When a drone's wing slides onto its tubes, a power and a signal connector mate at the root. The tubes must locate the wing, not the connectors, so the body's sockets need to float. This part holds them against the inboard face of a plywood rib. Take x forward and z up from the connectors' common axis height, in mm.
- Power socket: 22.5 x 11, centred at x = 30. Signal socket: 16 x 8, centred at x = 2.
- Each has a flange 2 thick that stands out by 2 all round and lies next to the rib.
- Float: 0.5 every way in the plane of the rib.
- Plugging in pushes the sockets away from the rib; allow 60 N for the power socket.
- Tube sleeves leave room from x = -18 to 51.
- Left and right roots have the same layout, mirrored. 300 pieces a year.

Float and retention pull against each other: the more a flange can wander, the less of it the cage still holds. With 0.5 mm of float, a 2 mm flange stays covered by at least 1 mm on every side.

The cage is one plate, 4.3 mm deep, with two stepped openings. The flange pockets are 2.3 mm deep, so the flanges slide freely between lip and rib. Beyond them a 2 mm lip surrounds the socket's body. At 60 N its section round the power socket, about 142 mm², is sheared by only 0.4 MPa. The rib closes the pockets once the cage is bonded on, so no screws are needed.

Both outlines merge into one piece from x = -11 to 46, between the sleeves. It is the same above and below its axis, so turned over it serves the other root. Sintered PA12 insulates and forms the undercut-free steps directly.

The part in FreeCAD (millimetres):

```python
"""Plug cage. Bonded to the body's rib (y = 0). It traps the flanges of both root sockets, which float in it."""

import FreeCAD as App
import Part
from FreeCAD import Vector

POWER_PLUG = (30, (22.5, 16, 11), [(5.45, 0), (-5.45, 0)], 4.5)  # XT90
SIGNAL_PLUG = (2, (16, 16, 8), [(x, z) for x in (-3.5, 0, 3.5) for z in (1.8, -1.8)], 1.5)  # six-pin MPX
PLUG_FLOAT = 0.5
PLUG_FLANGE = 2


def block(x, width, height, depth):
    """Box centred on (x, 0) in x and z, from y = 0 down to y = -depth."""
    return Part.makeBox(width, depth, height, Vector(x - width / 2, -depth, -height / 2))


plugs, rim = (SIGNAL_PLUG, POWER_PLUG), PLUG_FLANGE + PLUG_FLOAT
blocks = []
for x, size, *_ in plugs:
    b = block(x, size[0] + 2 * rim + 5, size[2] + 2 * rim + 4, PLUG_FLANGE + 2.3)
    blocks.append(b.makeFillet(2, [e for e in b.Edges if e.BoundBox.YLength > 1]))
part = blocks[0].fuse(blocks[1]).removeSplitter()

for margin, depth in ((rim, PLUG_FLANGE + 0.3), (PLUG_FLOAT, 6)):
    for x, size, *_ in plugs:
        part = part.cut(block(x, size[0] + 2 * margin, size[2] + 2 * margin, depth))

result = part.removeSplitter()
Part.show(result)
```
